Seal the screw cap on the filler of a spraying drone's tank, so that water-based chemicals don't slosh out in flight. The cap is flat inside and 101 mm in bore. It closes on a neck whose flat rim runs from 80 to 96 mm in diameter, and a strainer's flange, 86 mm across and 1.2 mm thick, rests on the same rim and should stay free. The cap is tightened by hand, many times a day, and the seal must stay in it when it comes off. One goes in each aircraft, 600 a year.

A flat ring cut from 2 mm EPDM sheet does this: both faces are flat, and a steel-rule die costs little.

The outside is 101.6 mm, 0.6 more than the cap's bore, so the ring holds itself in the cap without glue and can be pulled out when it is worn. The inside is 89 mm, which clears the strainer's 86 mm flange by 1.5 mm all round and leaves a band from 89 to 96 mm, 3.5 mm wide, to seal on the rim.

Tightened by hand, the ring goes down by a fifth, to 1.6 mm. That is still 0.4 mm more than the flange, so the cap can't bottom on the strainer before it seals. EPDM suits water-based mixtures; it swells in oils, so oil-based sprays would need another rubber.

The model, in CadQuery:

```python
"""Cap gasket."""

import cadquery as cq

CAP_BORE = 101
GASKET_D = (CAP_BORE + 0.6, 89)
GASKET_T = 2


def tube(outside, bore, length):
    """A tube along Z from 0."""
    return cq.Workplane("XY").circle(outside / 2).circle(bore / 2).extrude(length)


result = tube(*GASKET_D, GASKET_T)
```
